Inside a narrow medical cart, one piece carries a robot arm and a screen's post, and ties the welded frame together at the top. From the frame's centre, x runs across and y to the rear. Side plates stand at x = ±99 mm, and 30 mm square uprights come up from below at x = ±75, y = −165 and 130. There is room from y = −240 to 239. The arm's foot, 149 mm across, stands at (0, 155) on four M8 screws on a 132 mm circle, at 45° to the axes, with a 6 mm dowel at (66, 155); its harness rises through the middle. The arm's moment is 116 N m steady and 180 N m at peak, in any direction. The post at (0, −135) takes three M8 screws from below, on a 17 mm radius. A socket wrench must reach nuts overhead at (70, −34), (70, 28), (32, −42) and (−58, −135). 200 a year.

A flat plate does all of this, so I laser cut it from S235, which welds to the frame, and then drill and tap it. It measures 198 × 460 mm and fits between the side plates.

The arm's peak moment sets the thickness. Across a diagonal it pulls 180 / 0.132 = 1,364 N on one foot screw. At 12 mm the M8 threads engage over one and a half diameters, with no nuts below. Beside the 50 mm harness hole, 125 mm of plate remain between the wrench's window and the rear edge: 180,000 / 3,000 = 60 MPa, even if one side took the whole moment.

The dowel's hole is reamed 8 mm deep and left blind, so the dowel cannot drop through. The post's screws pass through 9 mm holes. One window of 158 × 145 mm lets the wrench reach three of the nuts, and a 32 mm hole the fourth.

The part in CadQuery (millimetres):

```python
"""Deck."""

import math
import cadquery as cq

RIM_X = 99
DECK_T = 12
DECK_SPAN = (-225, 235)
TOP_SOCKETS = [(70, -34), (70, 28), (-58, -135)]
DECK_WAY_D, DECK_WINDOW, DECK_KEY_D = 50, (-70, 88, -85, 60), 32  # cable hole under the foot; ways for a socket wrench to the nuts of the top
POST_Y = -135
POST_BOLTS = 17
BASE_Y = 155
FOOT_PCD = 132
FOOT_PIN = 6
CLEAR = {2.5: 2.9, 3: 3.4, 4: 4.5, 5: 5.5, 6: 6.6, 8: 9}


def oblong(x0, x1, y0, y1):
    return (
        cq.Workplane("XY")
        .center((x0 + x1) / 2, (y0 + y1) / 2)
        .rect(x1 - x0, y1 - y0)
        .extrude(DECK_T)
    )


def deck_blank():
    return (
        oblong(-RIM_X, RIM_X, *DECK_SPAN)
        .cut(oblong(*DECK_WINDOW).edges("|Z").fillet(15))
        .faces(">Z")
        .workplane(origin=(0, 0, DECK_T))
        .pushPoints([(0, BASE_Y)])
        .hole(DECK_WAY_D)
        .faces(">Z")
        .workplane(origin=(0, 0, DECK_T))
        .pushPoints(TOP_SOCKETS[2:])
        .hole(DECK_KEY_D)
    )


def foot_pin_hole():
    r, depth = FOOT_PIN / 2, 8
    tip = depth + r / math.tan(math.radians(70))
    return (
        cq.Workplane("XZ", origin=(FOOT_PCD / 2, BASE_Y, DECK_T))
        .polyline([(0, 0.5), (r, 0.5), (r, -depth), (0, -tip)])
        .close()
        .revolve(360, (0, 0), (0, 1))
    )


result = (
    deck_blank()
    .faces(">Z")
    .workplane(origin=(0, BASE_Y, DECK_T))
    .polarArray(FOOT_PCD / 2, 45, 360, 4)
    .hole(8)
    .faces(">Z")
    .workplane(origin=(0, POST_Y, DECK_T))
    .polarArray(POST_BOLTS, 60, 360, 3)
    .hole(CLEAR[8])
    .cut(foot_pin_hole())
)
```
